The rear of our wheeled laminar flow cabinet needs a removable closing panel. Behind it a counterweight runs up and down and mains wiring is laid, so it must come off only with a tool.

Heights are from the top of the stand, widths from the centre line. The panel lies on two flat steel strips that face backward and begin 645 mm out. Each has 3.3 mm pilot holes 658 mm out, at heights of 47, 317, 587, 857 and 1127 mm. The roof's underside is at 1173.5 mm.

Inside, fixed parts come within 2 mm of the strips' plane. Along the top and bottom edges the 27 mm to the inner wall is free, but at the top only between two rope wheels whose inner faces are 608 mm out.

An earth lead arrives 540 mm left of centre, seen from behind, at 400 mm; it needs an M6 stud. The cabinet tips backward first, so save weight. 300 a year.

Weight at the rear works against stability, and this panel carries no load. It is therefore only 1 mm thick: 1.34 x 1.163 x 7.85 = 12.2 kg for the flat area, where 1.5 mm would make it 18.4 kg. At 300 a year, laser cutting and folding DC01 sheet needs no tools of its own, and powder coating protects it.

The sides lap the strips by 25 mm and take five screws each, 270 mm apart, in 5.5 mm holes. The top and bottom edges have no screws, so they are stiffened by flanges 24 mm deep overall. These also close the space to the inner wall down to 4 mm, under the roof and above the stand. The space between stand and roof is 1173.5 mm high, and coating and folding tolerance could jam a panel that fills it. This one is therefore 1171.5 mm high over the flanges, which leaves 1 mm free at each end.

The flanges are 1200 mm long and end 8 mm short of the rope wheels. Elsewhere the panel is flat, because fixed parts come as close as 2 mm.

A 6.5 mm hole takes the earth stud, which is welded in; its thread and contact face are masked during coating.

The part in OpenSCAD (millimetres):

```openscad
// Back panel, drawn lying down and seen from behind: x runs right from the centre line,
// y is the height above the stand, and z points backward from the strips' plane.

$fn = 96;

WIDTH = 1460;
HEIGHT = 1850;
SHEET = 1.5;  // casing sheet
BEND = 1.5;  // inside radius
CORNER = SHEET + BEND;
CLEAR = 5.5;
SIDES = [-1, 1];
BASE = 675;
POST_W = 85;
INNER = WIDTH / 2 - POST_W;
TOP = HEIGHT - SHEET;  // under the roof
LIP = 24;
BACK_T = 1;  // a light back keeps the centre of mass forward
ROOM = 1;  // free under the roof and above the stand, for coating and folding tolerance
BACK_SCREWS = [for (s = SIDES, k = [0:4]) [s * (INNER + 13), 47 + 270 * k]];
ROPE_X = 612;
BACK_EARTH = [-540, 400];
LIP_X = ROPE_X - 12;  // top flanges end short of the sheaves

tall = TOP - BASE - 2 * ROOM;

// Points of an arc about c, from angle a to angle b.
function arc(c, r, a, b, n = $fn / 4) =
    [for (i = [0:n]) c + r * [cos(a + (b - a) * i / n), sin(a + (b - a) * i / n)]];

// Section of the bent sheet: the back with a lip at each end.
module section() {
    radius = BEND + BACK_T;
    low = [radius, BACK_T - radius];
    high = [tall - radius, BACK_T - radius];
    polygon(concat(
        [[tall, BACK_T - LIP]],
        arc(high, radius, 0, 90),
        arc(low, radius, 90, 180),
        [[0, BACK_T - LIP], [BACK_T, BACK_T - LIP]],
        arc(low, BEND, 180, 90),
        arc(high, BEND, 90, 0),
        [[tall - BACK_T, BACK_T - LIP]]
    ));
}

// Round holes through the sheet.
module holes(places, d, depth = 2 * CORNER) {
    for (p = places)
        translate(p)
            cylinder(d = d, h = depth, center = true);
}

module back() {
    difference() {
        translate([0, ROOM, 0]) union() {
            rotate([90, 0, 90])
                linear_extrude(2 * LIP_X, center = true)
                    section();
            translate([-INNER - 25, CORNER + SHEET, 0])
                cube([2 * INNER + 50, tall - 2 * CORNER - 2 * SHEET, BACK_T]);
        }
        holes(BACK_SCREWS, CLEAR);
        holes([BACK_EARTH], 6.5);
    }
}

back();
```
